The last motor of a robot arm must be centred in its adapter, yet come out backward with a 33.8 mm wave generator still on its shaft. The motor's face is the datum: its pilot is 30 mm across and 2.5 mm high, while the adapter has a 36 mm bore, 4.2 mm deep from that face, and beyond it a 35 mm throat. Four screws hold the motor and carry its torque, an O-ring of 36 mm bore lies round the joint at the motor's face, grease is present, and 300 rings are needed a year.

The motor's 30 mm pilot cannot sit in the adapter directly, because a 30 mm bore would not let the 33.8 mm wave generator through. A loose ring fills the difference and leaves with the motor.

It is turned from 6061-T6, with bore and outside cut about one axis, since their run-out goes straight into the reducer. The bore is 30 mm and the outside 35.98 mm, for a sliding fit in the 36 mm seat.

The ring is 4 mm high. That covers the whole pilot and leaves 0.2 mm to the seat's floor, so the motor's screws clamp the motor and not the ring. Lead-ins of 0.5 mm on all four edges help it onto the pilot and into the adapter. It carries no torque and needs no fastening.

The part in FreeCAD (millimetres):

```python
"""J6 centring ring."""

import FreeCAD as App
import Part
from FreeCAD import Vector

LEAD_IN = 0.5
PLAY = 0.02
PILOT = 30
CENTRING = (36, 4)


def make_centring_ring():
    """It centres the J6 motor's pilot in the adapter, and comes out with the motor and the wave generator."""
    outer, high = CENTRING
    body = Part.makeCylinder((outer - PLAY) / 2, high)
    bore = Part.makeCylinder(PILOT / 2, high + 2, Vector(0, 0, -1))
    ring = body.cut(bore)
    rims = [e for e in ring.Edges if isinstance(e.Curve, Part.Circle)]
    return ring.makeChamfer(LEAD_IN, rims)


result = make_centring_ring()
Part.show(result)
```
